The three outgoing cable lugs of a 240 V, 200 A busway plug need an insulating base on the plug's earthed pan. Each fuse is bolted onto its lug. Take the middle fuse bolt as datum, with y toward the fuses.

The undersides of the fuses' blades lie 45 above the pan, on lug tangs 10 thick. The fuses' round bodies, 41.3 across, begin at y 17.4 and hang down to 26.8 above the pan. The lugs are 62 apart, 32 wide and 46 high, and run from y −51 to 12. Each is bolted down from below at y −16 and −36. Its M6 fuse bolt rises from under the tang at y 0 and can be turned only by the nut on top. The pan has M5 nuts at x ±103, y −44 and 2, and ends at y −63.

Tightening the cable screws twists the lugs. A stray strand mustn't bridge two phases. Keep 12.7 of air from live metal to the pan. Each fuse gives off 16 W. Yearly need: 1,200.

Fuse height less tang gives the deck's height: 45 − 10 = 35 mm. The base is compression moulded in BMC, a thermoset that doesn't soften beside warm lugs and fuses. It is cored from below to a 5 mm deck on walls from 4 mm thick, which cure more evenly than a solid block, and 1° of draft frees it from the mould.

The bolts that hold the lugs have their heads in the hollow cells. With a 1.5 mm washer and a 6.6 mm head, they end 35 − 5 − 8.1 = 21.9 mm above the pan, well over the 12.7 mm asked.

Each fuse bolt's head sits in a hexagon pocket, 10.5 mm across flats, so it can't turn and bears directly on the lug.

Ribs 6 mm high stand 32.4 mm apart round each 32 mm lug and take the twist of the cable screw. Between the phases, two barriers rise 46 mm, as high as the lugs, to stop a stray strand.

The model, in CadQuery:

```python
"""Load base. The origin is the middle of its underside, on the pan, with z up; the middle fuse bolt stands at x 0, y 21."""

import math

import cadquery as cq

COPPER = 5
SCREW_CLEAR = 5.8
M6_CLEAR = 6.6
DRAFT = 1
BACK = 50  # height of the plug's back; it drops out of the base's own sizes
PITCH = 62
POLES = [(i - 1.5) * PITCH for i in range(1, 4)]
PAN = BACK + 25
BASE_H, DECK_T, BASE_WALL = 40, 5, 4
DECK = PAN + BASE_H
STUD_X = 22
FUSE_HOLES = 111
LINE_STUD_Y = 90
LOAD_STUD_Y = LINE_STUD_Y - FUSE_HOLES
FUSE_Z = DECK + COPPER
LUG_W = 32
LUG_H = 46
LUG_TANG = 10
LUG_SCREW = -36
LUG_BOLTS = (-16, LUG_SCREW)
LOAD_DECK, LOAD_Y, LOAD_L, LOAD_EAR = FUSE_Z - LUG_TANG, -42, 74, 10
BASE_W = 3 * PITCH + BASE_WALL
LOAD_SCREWS = [(POLES[1] + STUD_X + x, LOAD_Y + y) for x in (-103, 103) for y in (-23, 23)]


def rounded_blocks(points, width, length, radius, height, z=0):
    """Drafted blocks with rounded corners, one at each point."""
    profile = cq.Sketch().push(points).rect(width, length).reset().vertices().fillet(radius)
    return cq.Workplane("XY", origin=(0, 0, z)).placeSketch(profile).extrude(height, taper=DRAFT)


def base_block(length, height, rows, screws, ear_w, ear_t, studs):
    """A deck on walls, with a cell under each pole, an ear at each screw, and a blind pocket that keeps each stud's head from turning."""
    cell = (length - BASE_WALL) / rows
    cells = [(i * PITCH, (j - (rows - 1) / 2) * cell) for i in (-1, 0, 1) for j in range(rows)]
    screw_holes = cq.Workplane("XY").pushPoints(screws).circle(SCREW_CLEAR / 2).extrude(ear_t, taper=-DRAFT)
    # bosses and pockets narrow downwards from the deck
    bosses = (
        cq.Workplane("XY")
        .pushPoints(studs)
        .rect(17, 17)
        .extrude(10, taper=DRAFT)
        .mirror("XY")
        .translate((0, 0, height))
    )
    pockets = (
        cq.Workplane("XY")
        .pushPoints(studs)
        .polygon(6, 2 * 5.25 / math.cos(math.radians(30)))
        .extrude(6.9, taper=DRAFT)
        .mirror("XY")
        .translate((0, 0, height))
    )
    recesses = cq.Workplane("XY", origin=(0, 0, height - 1.3)).pushPoints(studs).circle(7.3).extrude(1.3)
    return (
        rounded_blocks([(0, 0)], BASE_W, length, 3, height)
        .union(rounded_blocks(screws, 22, ear_w, 2, ear_t))
        .cut(rounded_blocks(cells, PITCH - BASE_WALL, cell - BASE_WALL, 3, height - DECK_T))
        .cut(screw_holes)
        .union(bosses)
        .cut(pockets)
        .cut(recesses)
    )


middle, high = POLES[1] + STUD_X, LOAD_DECK - PAN
studs = [(x - POLES[1], LOAD_STUD_Y - LOAD_Y) for x in POLES]
screws = [(x - middle, y - LOAD_Y) for x, y in LOAD_SCREWS]
barriers = [(-PITCH / 2, 0), (PITCH / 2, 0)]
ribs = [(i * PITCH + side * (LUG_W + BASE_WALL + 0.4) / 2, 0) for i in (-1, 0, 1) for side in (-1, 1)]
bolts = [(x, y + bolt) for x, y in studs for bolt in LUG_BOLTS]

result = (
    base_block(LOAD_L, high, 1, screws, 20, LOAD_EAR, studs)
    .union(rounded_blocks(barriers, BASE_WALL, LOAD_L - 4, 1.5, LUG_H, z=high))
    .union(rounded_blocks(ribs, BASE_WALL, LOAD_L - 10, 1, 6, z=high))  # ribs keep the lugs from turning
    .cut(cq.Workplane("XY").pushPoints(bolts).circle(M6_CLEAR / 2).extrude(high + LUG_H))
)
```
